A reel of carrier tape must not run on when the tape stops, so its spindle has a small friction brake. This is the lining, 200 a year.

It sits between the end of a fixed aluminium bearing housing and a stainless disc that turns with the reel. The housing's end is a ring 40 mm in outside diameter. The bearing in it, 28 mm across, lies flush with that end and must stay free. The disc is 40 mm in diameter too. A spring presses it toward the housing with about 21 N (2.1 N/mm x 10 mm), and a nut trims that force. With the lining squeezed, the gap is to be 2 mm.

We want a smooth drag of about 0.1 N m. The reel starts and stops with every pocket and turns at up to 29 rpm (150 mm/s at a radius of 50 mm). It runs dry, at room temperature.

Drag that starts and stops with each pocket has to be soft, or the tape jerks. Wool felt slips smoothly without oil, and gives enough to press evenly on a disc that isn't quite square.

The ring is 40 mm outside, like the two faces it works between, and 29 mm inside. That leaves 0.5 mm all round the bearing, so neither felt nor glue touches it. It is glued to the housing, and only the face toward the disc slides.

The mean radius is 17 mm. With a friction of about 0.3, still to be tested, the drag is 21 N x 0.3 x 0.017 m = 0.11 N m, and the nut trims the rest. The pressure is low: 21 N on 596 mm² is 0.035 MPa.

The felt is 2.5 mm thick and is squeezed to the 2 mm gap. It is cut flat from sheet, which at 200 a year needs no tool.

The model, in CadQuery:

```python
"""Brake felt."""

import cadquery as cq

FELT_T = 2.5

felt = cq.Workplane("XY").circle(40 / 2).circle(29 / 2).extrude(FELT_T)  # squeezed to 2

result = felt
```
